A round cast cap closes the motor barrel at a spray robot's elbow. The joint between them needs a gasket that keeps thinner and paint out, and air at 2 mbar overpressure in, to IP65.

All sizes are from the barrel's axis. The barrel's machined end is R83.7 outside and R78 inside. At 0°, 90°, 180° and 270° a boss of R5.5, centred on R75, grows inward from that wall and takes an M5 screw. The cap has the same outside and a wall of about 5 mm, with pads over the bosses. The screws' torque sets the squeeze.

Keep an opening of at least Ø130 for the motor's cables. The yearly need is 200.

Two stiff castings meet here, and thinner is about, so the sheet is expanded PTFE, 1.5 mm thick and squeezed to about 1 mm.

The wall itself offers only 5.7 mm of land. A gasket cut to that, with four lobes for the bosses, would be limp and easy to lay askew. I make it a plain ring instead, R83.7 outside and R68 inside. It is flush with the barrel outside, and inside it reaches 1.5 mm past the bosses, whose inner edges lie at 75 - 5.5 = 69.5 mm. Between the bosses the extra width hangs free and does no work, but it keeps the ring in shape. The opening is Ø136, more than the cables ask.

Four Ø5.5 holes on R75 locate it on the screws. It is cut from flat sheet on a knife plotter, not by laser, whose heat breaks PTFE down into toxic fumes.

The model, in build123d:

```python
"""Elbow gasket."""

import math
from dataclasses import dataclass
from build123d import *

LEAD = 0.6  # lead-in chamfer
GASKET_T = 1.5
METRIC = {3: (0.5, 5.5, 2.5, 3.4), 4: (0.7, 7, 3, 4.5), 5: (0.8, 8.5, 4, 5.5), 6: (1, 10, 5, 6.6),
          8: (1.25, 13, 6, 9), 10: (1.5, 16, 8, 11), 12: (1.75, 18, 10, 13.5)}
ELBOW_R = 86
ELBOW_NEAR = -132
ELBOW_CAP_SCREW_R = 75
X, Y, Z = Vector(1, 0, 0), Vector(0, 1, 0), Vector(0, 0, 1)
CENTRE = [(0, 0)]


def facing(way, x=0, y=0, z=0):
    """A frame at x, y, z whose z axis points that way."""
    return Location(Plane((x, y, z), Y if way.X else X, way))


def lift(z):
    return Pos(0, 0, z)


def xyz(vector):
    return [round(v, 4) + 0 for v in vector]


def polar(r, angle, centre=(0, 0)):
    return centre[0] + r * math.cos(math.radians(angle)), centre[1] + r * math.sin(math.radians(angle))


def ring(pcd, count, first=None):
    """A bolt circle; by default it straddles the x axis."""
    return [polar(pcd / 2, (180 / count if first is None else first) + 360 * k / count) for k in range(count)]


ELBOW_CAP_SEAT = facing(-Y, y=ELBOW_NEAR)


@dataclass(frozen=True)
class Holes:
    """Like holes at spots of a frame, going down its z axis. kind: drill, tap, ream, spot (a flat seat for a screw's head) or seat (a milled bore)."""
    kind: str
    at: Location
    spots: list
    d: float
    depth: float
    through: bool = False
    above: float = 0  # metal that is cleared over the face
    fine: float = 0  # pitch of a fine thread
    pilot: float = 0  # depth of a tap drill that goes on as a passage

    @property
    def pitch(self):
        return self.fine or METRIC[self.d][0]

    @property
    def pilot_depth(self):
        """Of a blind thread's tap drill."""
        return self.pilot or self.depth + 3 * self.pitch

    def places(self, height=0):
        return [self.at * Pos(x, y, height) for x, y in self.spots]

    def clearance(self, thickness):
        """The holes that these screws pass in a piece that lies on z = 0."""
        return Holes("drill", lift(thickness), self.spots, METRIC[self.d][3], thickness, True)

    def seats(self, z, d, above):
        """The seats of these screws' heads at z, in a piece that lies on z = 0."""
        return Holes("spot", lift(z + above), self.spots, d, above)

    def threads(self):
        return [{"male": False, "d": self.d, "pitch": self.pitch, "from": xyz(p.position), "to": xyz((p * lift(-self.depth)).position)} for p in self.places()]


ELBOW_CAP_TAPS = Holes("tap", ELBOW_CAP_SEAT, ring(2 * ELBOW_CAP_SCREW_R, 4, 0), 5, 10)


def turned(profile):
    """A solid of revolution about z from (r, z) corners. A third number breaks that corner."""
    with BuildPart() as body:
        with BuildSketch(Plane.XZ):
            Polygon(*broken(profile), align=None)
        revolve(axis=Axis.Z)
    return body.part


def broken(profile):
    corners = []
    for k, (r, z, *edge) in enumerate(profile):
        for other in (profile[k - 1], profile[(k + 1) % len(profile)]) if edge else ():
            share = edge[0] / math.dist((r, z), other[:2])
            corners.append((r + (other[0] - r) * share, z + (other[1] - z) * share))
        corners += [] if edge else [(r, z)]
    return corners


def hole_profile(h):
    r, top, bottom = h.d / 2, h.above + 0.5, -h.depth - (0.5 if h.through else 0)
    if h.kind == "seat":
        return [(0, top), (r + LEAD, top), (r + LEAD, 0), (r, -LEAD), (r, bottom), (0, bottom)]
    if h.kind == "tap" and not h.through:
        core = r - h.pitch / 2
        return [(0, top), (r, top), (r, bottom), (core, bottom), (core, -h.pilot_depth), (0, -h.pilot_depth)]
    if h.kind == "ream" and not h.through:
        return [(0, top), (r, top), (r, bottom), (r - 0.1, bottom), (r - 0.1, bottom - 1), (0, bottom - 1)]
    return [(0, top), (r, top), (r, bottom), (0, bottom)]


def cut_holes(*sets):
    for h in sets:
        cutter = turned(hole_profile(h))
        with Locations(*h.places()):
            add(cutter, mode=Mode.SUBTRACT)


def disc(r, spots=CENTRE):
    with BuildSketch() as outline:
        with Locations(*spots):
            Circle(r)
    return outline.sketch


def flat_piece(outline, thickness, holes=(), openings=()):
    with BuildPart() as plate:
        extrude(outline, thickness, dir=Z)
        for opening in openings:
            extrude(opening, thickness, dir=Z, mode=Mode.SUBTRACT)
        cut_holes(*holes)
    return plate.part


ELBOW_CAP_R = ELBOW_R - 2.3
outline = disc(ELBOW_CAP_R)
opening = disc(ELBOW_CAP_SCREW_R - 7)
taps = ELBOW_CAP_TAPS
t = GASKET_T

result = flat_piece(outline, t, [taps.clearance(t)], [opening])
```
